- Closes the gripping side of a robot's left hand; held objects of up to 3 kg press on it.
- Datum: hand flange, z up; gripping side -x, thumb side -y.
- The hand is open on the plane x = -11.1, from z = -28 down to z = -100.5.
- The outside should continue the hand's skin, which lies at x = -20 at z = -30, -18 at -55, -16.5 at -80 and -15 at -100.5, and curves away to both sides.
- Inside, four actuators at y = ±9.5 and ±28.5, each 12 wide, rock on 3 × 16 pins at x = -3, z = -63. Their slots are open toward this part, which must keep the pins in.
- Two 2.9 tapping screws at y = 21, z = -50 and y = 0, z = -82.
- The thumb sweeps through the corner at -y, z = -31 to -55, round an upright axis at x = -3, y = -23. On that axis a boss of 20 mm diameter for the thumb's bush reaches down to z = -35, and the thumb stays clear of it; this part carries the boss's share beyond x = -11.1. Above it, from z = -31 to -28, the bore of the thumb's servo is open toward this part, which closes it.
- Thirty a year.

One face is flat and the other continues a free curve, with small prongs on the inside. PA12 powder printing gives all three without a tool, and the lid is painted to go with the hand.

I leave it solid. It is only 4 to 9 mm thick along its middle, so hollowing would save little and weaken the face that objects press on.

Eight prongs, 1.5 × 2.6 mm, reach into the pins' slots, one on each side of every actuator. They stand 7.2 mm from its centre, between its 6 mm half width and the pin's end at 8 mm. They stop 0.45 mm short of the pin, because printing can put prong and slot out by about 0.2 mm each: with a gap of only 0.05 mm, a prong could meet its pin up to 0.35 mm early and hold the lid off its seat. The gap now lies between 0.05 and 0.85 mm, so the pin stays home but can still turn. Fitting the lid thus secures all four actuators at once.

The screw heads sink into 6 mm wells with 2.5 mm of nylon beneath. The corner where the thumb swings is cut away, and the top edge keeps a gap of 0.2 mm.

The part in build123d (millimetres):

```python
"""Palm lid left."""

import math
from bisect import bisect
from functools import cache
from itertools import accumulate
from build123d import *

DOWN = (Align.CENTER, Align.CENTER, Align.MAX)
SIDES = {1: "left", -1: "right"}


def section(z, half, front, back, n_back, n_front, mid):
    """A level outline of two superelliptic halves that meet at y = mid."""
    edges = []
    for deep, power in ((back - mid, n_back), (front - mid, n_front)):
        turns = [k * math.pi / 400 for k in range(401)]
        fine = [Vector(half * math.copysign(abs(math.cos(t)) ** (2 / power), math.cos(t)), mid + deep * (math.sin(t) ** (2 / power) if 0 < k < 400 else 0), z) for k, t in enumerate(turns)]
        run = [0, *accumulate((b - a).length for a, b in zip(fine, fine[1:]))]
        spots = [(bisect(run, s := run[-1] * k / 12) - 1, s) for k in range(1, 12)]
        points = [fine[0], *(fine[i] + (fine[i + 1] - fine[i]) * ((s - run[i]) / (run[i + 1] - run[i])) for i, s in spots), fine[-1]]
        ways = [Vector(0, math.copysign(run[-1] / 12, way * deep), 0) for way in (1, -1)]
        edges.append(Edge.make_spline(points, ways, parameters=list(range(13)), scale=False))
    return Wire(edges)


def closing(row, depth, keep, barrel):
    """Rows that round off an end over depth. The size along the barrel's axis keeps that share of itself."""
    z, half, front, back, n_back, n_front, mid = row
    out = []
    for f in (0.12, 0.2, 0.3, 0.4, 0.5, 0.6, 0.7, 0.8, 0.87, 0.93, 0.97, 0.99, 1):
        kept = keep + (1 - keep) * f
        fx, fy = kept if "x" in barrel else f, kept if "y" in barrel else f
        out.append((z + depth * (1 - math.sqrt(1 - f * f)), half * fx, mid + (front - mid) * fy, mid + (back - mid) * fy, n_back, n_front, mid))
    return out


def evened(rows):
    """Rows at even steps, on curves that pass through the given ones and never overshoot them."""
    steps = [math.hypot(b[0] - a[0], max(abs(v - u) for u, v in zip(a[1:4], b[1:4]))) for a, b in zip(rows, rows[1:])]
    rates = [[(v - u) / h for u, v in zip(a, b)] for a, b, h in zip(rows, rows[1:], steps)]
    slopes = [rates[0], *([2 * p * q / (p + q) if p * q > 0 else 0 for p, q in zip(a, b)] for a, b in zip(rates, rates[1:])), rates[-1]]
    out, count = [], min(max(round(sum(steps) / 16), 14), 30)
    for i in range(count):
        s, k = i * sum(steps) / (count - 1), 0
        while k < len(steps) - 1 and s > steps[k]:
            s, k = s - steps[k], k + 1
        t, h = s / steps[k], steps[k]
        out.append([(1 + 2 * t) * (1 - t) ** 2 * a + t * (1 - t) ** 2 * h * p + t * t * (3 - 2 * t) * b + t * t * (t - 1) * h * q for a, b, p, q in zip(rows[k], rows[k + 1], slopes[k], slopes[k + 1])])
    return out


def body(rows, wall=0.0, start=None, end=None, barrel="xy", past=1.0):
    """A smooth upright solid through rows. start, end: (depth, keep) rounds that end. With a wall: the room inside, which runs past an open end."""
    rows = [(*r[:4], *(r[4] if isinstance(r[4], tuple) else (r[4], r[4])), r[5]) for r in rows]
    if wall:
        near = [(rows[max(k - 1, 0)], rows[min(k + 1, len(rows) - 1)]) for k in range(len(rows))]
        rows = [(r[0], *(r[i] + way * wall * math.hypot(1, (b[i] - a[i]) / (b[0] - a[0])) for i, way in ((1, -1), (2, 1), (3, -1))), *r[4:]) for r, (a, b) in zip(rows, near)]
    for way, how in ((1, start), (-1, end)):
        first, rest = (rows[0], rows[1:]) if way > 0 else (rows[-1], rows[-2::-1])
        first = (first[0] + way * (wall if how else -past * bool(wall)), *first[1:])
        rows = ((closing(first, way * (how[0] - wall), how[1], barrel) if how else [first]) + rest)[::way]
    return Solid.make_loft([section(*r) for r in evened(rows)])


def frame(origin, z, x=None):
    """A place with its z along a direction."""
    z = Vector(z).normalized()
    return Location(Plane(origin, x or ((1, 0, 0) if abs(z.X) < 0.9 else (0, 1, 0)), z))


def outline(*corners):
    """A face inside a belt that runs anticlockwise round (x, y, radius); a negative radius is an inside curve."""
    corners = [(Vector(c[0], c[1]), c[2] if len(c) > 2 else 0) for c in corners]
    runs = []
    for (p, r), (q, s) in zip(corners, corners[1:] + corners[:1]):
        way, sine = (q - p).normalized(), (r - s) / (q - p).length
        out = way * sine + Vector(way.Y, -way.X) * math.sqrt(1 - sine * sine)
        runs.append((p + out * r, q + out * s))
    edges = []
    for (a, b), (c, _), (_, r) in zip(runs, runs[1:] + runs[:1], corners[1:] + corners[:1]):
        edges.append(Edge.make_line(a, b))
        if (b - c).length > 1e-6:
            edges.append(Edge.make_tangent_arc(b, (b - a).normalized(), c))
    return Face(Wire(edges))


def slab(face, plane, low, high, mode=Mode.ADD):
    """Extrudes a flat outline between two levels over a plane."""
    extrude(plane.offset(low).location * face, high - low, plane.z_dir, mode=mode)


def block(x, y, z, mode=Mode.ADD):
    with Locations((min(x), min(y), min(z))):
        Box(abs(x[1] - x[0]), abs(y[1] - y[0]), abs(z[1] - z[0]), align=Align.MIN, mode=mode)


def pegs(place, points, d, depth, mode=Mode.ADD):
    """Cylinders that run down from a place's face."""
    with Locations(place):
        with Locations(*points):
            Cylinder(d / 2, depth, align=DOWN, mode=mode)


def drilled(place, points, d, depth):
    pegs(place, points, d, depth, Mode.SUBTRACT)


def on_x(x, way=1):
    """A face square to x; points on it are (y, z) when it looks along +x and (y, -z) when along -x."""
    return frame((x, 0, 0), (way, 0, 0), (0, 1, 0))


def on_z(z, way=1):
    """A level face; points on it are (x, y) when it looks up and (x, -y) when down."""
    return frame((0, 0, z), (0, 0, way), (1, 0, 0))


PUSH_PIN = (-9, -7)
PUSHER, PUSHER_Z, PALM_GAP = (12, 12, 38), 16, 13.5
TAIL_PIN, PUSHER_SWING = (PUSH_PIN[0], PUSHER_Z + PUSHER[2] - 3), 2  # each actuator rocks on a pin through its tail, so that its rod takes no side load
KNUCKLE, FINGERS_Y = (6, -114), (-28.5, -9.5, 9.5, 28.5)  # the palm faces -x, with the thumb at -y
RING_T = 12
PALM_ROWS = [(KNUCKLE[1] + PALM_GAP, 15, -39, 39, 4.6, 2), (-80, 16.5, -40.5, 40.5, 4.3, 2), (-55, 18, -39, 37, 3.6, 2), (-30, 20, -37, 28, 3, 2), (-RING_T, 20, -35, 22, 2.8, 2)]
LID_X, LID_TOP, LID_SCREWS = KNUCKLE[0] + PUSH_PIN[0] - PUSHER[0] / 2 - PUSHER_SWING - 0.1, -28, [(21, -50), (0, -82)]
THUMB_AXIS = (-3, -23, -31)
THUMB_BAY = (-24, -4)


def finger_frame(y):
    return Pos(KNUCKLE[0], y, KNUCKLE[1])


@cache
def palm_body():
    x, y, z = THUMB_AXIS
    with BuildPart() as palm:
        add(body(PALM_ROWS))
        slab(outline((-60, -80), (x + 22, -80), (x, y, 9.5), (-60, y + 22)), Plane.XY, z + THUMB_BAY[0], z, Mode.SUBTRACT)  # the thumb swings in here
        pegs(on_z(z + 2), [(x, y)], 20, 2 - THUMB_BAY[1])
    return palm.part


side = 1

with BuildPart() as lid:
    add(palm_body())
    block((-60, LID_X), (-60, 60), (-200, LID_TOP - 0.2), Mode.INTERSECT)
    with Locations(*(finger_frame(at + way * 7.2) for at in FINGERS_Y for way in SIDES)):
        block((LID_X - KNUCKLE[0] - 0.3, TAIL_PIN[0] - 1.95), (-0.75, 0.75), (TAIL_PIN[1] - 1.3, TAIL_PIN[1] + 1.3))  # 0.45 short of the pins, as printing can take 0.4 of that
    drilled(on_x(LID_X), LID_SCREWS, 3.2, 10)
    drilled(on_x(LID_X - 2.5), LID_SCREWS, 6, 10)
    if side < 0:
        mirror(about=Plane.YZ, mode=Mode.REPLACE)

result = lid.part
```
